The back frame of a skid steer log grapple hangs on the loader by this member, which also forms the top and front of a box across the frame's head. Measure x forward from the back plate's loader face, z up from the frame's soles and y from the middle. The 6 mm back plate (x 0 to 6) ends under it at z 525. End plates lean in 3°, with inner faces 573 mm from the middle at z 531. The loader's plate, 1,143 mm wide, enters from behind and below with its top edge sloped at 45°. Without yield the member must take 32 kN forward and 13.5 kN down, spread along that edge. Two 10 mm gussets at y ±397 back the hook from outside. A hose mast stands on top at x 65, y 505, on three M6 screws on a 78 mm circle. A web cut to suit closes the box. 300 a year, outdoors.

One bent plate can be both hook and box, which saves a long weld at the most loaded corner. I use 6 mm S235, laser cut and press-braked at an inside radius of 8 mm.

The lip runs 42 mm down at 45°, to match the loader's edge. Across it the load is (32 + 13.5) × 0.707 = 32 kN, or 28 N per mm of width. The flange is first held at the back plate's face, 8 mm forward of the lip's corner, so a load at the very tip has a lever of 42 + 8 × 0.707 = 48 mm. It gives 28 × 48 / 6 = 224 MPa in bending, and the pull along the flange adds 28 / 6 = 5 MPa. The sum, 229 MPa, is narrowly below the 235 MPa yield even without the gussets.

The top flange runs forward to x 112, so the foremost mast screws, at x 84.5, stay clear of the front bend, which starts at x 98. The front flange turns down to z 451 and makes the box 80 mm high. The ends are cut to the 3° lean with 0.1 mm for the weld root. Shallow notches in the lip's edge sit at the gussets.

CAD program (CadQuery, mm):

```python
"""Top beam. An angle whose top flange runs on into the lip that hangs on the loader."""

from math import cos, radians, sin, tan
import cadquery as cq

PLATE = 6
SEAM = 0.1
SIDES = (-1, 1)
FRAME_HALF, SPLAY = 601, 3  # inner faces of the end plates at the sole, and their lean
BEAM_TOP, BEAM_UNDER, BEAM_FRONT, BEAM_BEND = 531, 451, 112, 8
LIP_ROOT, LIP, LIP_ANGLE, LIP_NOTCH = -8, 42, 45, 6
GUSSET_Y = 397
MAST = (65, 505)
MAST_PCD = 78


def polar(start, length, angle):
    return start[0] + length * cos(radians(angle)), start[1] + length * sin(radians(angle))


def half_length(z):
    """Half the length of the beam at height z, clear of the leaning end plates."""
    return FRAME_HALF - SEAM / cos(radians(SPLAY)) - z * tan(radians(SPLAY))


top, bend = BEAM_TOP - PLATE / 2, BEAM_BEND + PLATE / 2
edge = polar((LIP_ROOT, top), -LIP, LIP_ANGLE)

# Centres of the two bends, and the radii of their inner and outer faces
lip_bend = (LIP_ROOT + bend * tan(radians(LIP_ANGLE / 2)), top - bend)
front_bend = (BEAM_FRONT - PLATE - BEAM_BEND, top - bend)
inner, outer = BEAM_BEND, BEAM_BEND + PLATE
square = LIP_ANGLE + 90  # direction square to the lip

beam = (
    cq.Workplane("XZ")
    .moveTo(*polar(edge, PLATE / 2, square))
    .lineTo(*polar(lip_bend, outer, square))
    .threePointArc(polar(lip_bend, outer, 90 + LIP_ANGLE / 2), polar(lip_bend, outer, 90))
    .lineTo(*polar(front_bend, outer, 90))
    .threePointArc(polar(front_bend, outer, 45), polar(front_bend, outer, 0))
    .lineTo(BEAM_FRONT, BEAM_UNDER)
    .lineTo(BEAM_FRONT - PLATE, BEAM_UNDER)
    .lineTo(*polar(front_bend, inner, 0))
    .threePointArc(polar(front_bend, inner, 45), polar(front_bend, inner, 90))
    .lineTo(*polar(lip_bend, inner, 90))
    .threePointArc(polar(lip_bend, inner, 90 + LIP_ANGLE / 2), polar(lip_bend, inner, square))
    .lineTo(*polar(edge, -PLATE / 2, square))
    .close()
    .extrude(FRAME_HALF, both=True)
)

# Notches in the edge of the lip
lip_plane = cq.Plane(
    origin=(edge[0], 0, edge[1]),
    xDir=(cos(radians(LIP_ANGLE)), 0, sin(radians(LIP_ANGLE))),
    normal=(-sin(radians(LIP_ANGLE)), 0, cos(radians(LIP_ANGLE))),
)
for side in SIDES:
    y = side * GUSSET_Y
    notch = (
        cq.Workplane(lip_plane)
        .polyline([(0, y - 40), (LIP_NOTCH, y - 15), (LIP_NOTCH, y + 15), (0, y + 40)])
        .close()
        .extrude(PLATE, both=True)
    )
    beam = beam.cut(notch)

holes = (
    cq.Workplane("XY", origin=(*MAST, BEAM_TOP))
    .polarArray(MAST_PCD / 2, 60, 360, 3)
    .circle(3)  # M6
    .extrude(-PLATE)
)
beam = beam.cut(holes)

between_ends = (
    cq.Workplane("YZ")
    .polyline([
        (-half_length(0), 0),
        (half_length(0), 0),
        (half_length(2 * BEAM_TOP), 2 * BEAM_TOP),
        (-half_length(2 * BEAM_TOP), 2 * BEAM_TOP),
    ])
    .close()
    .extrude(2 * BEAM_FRONT, both=True)
)

result = beam.intersect(between_ends)
```
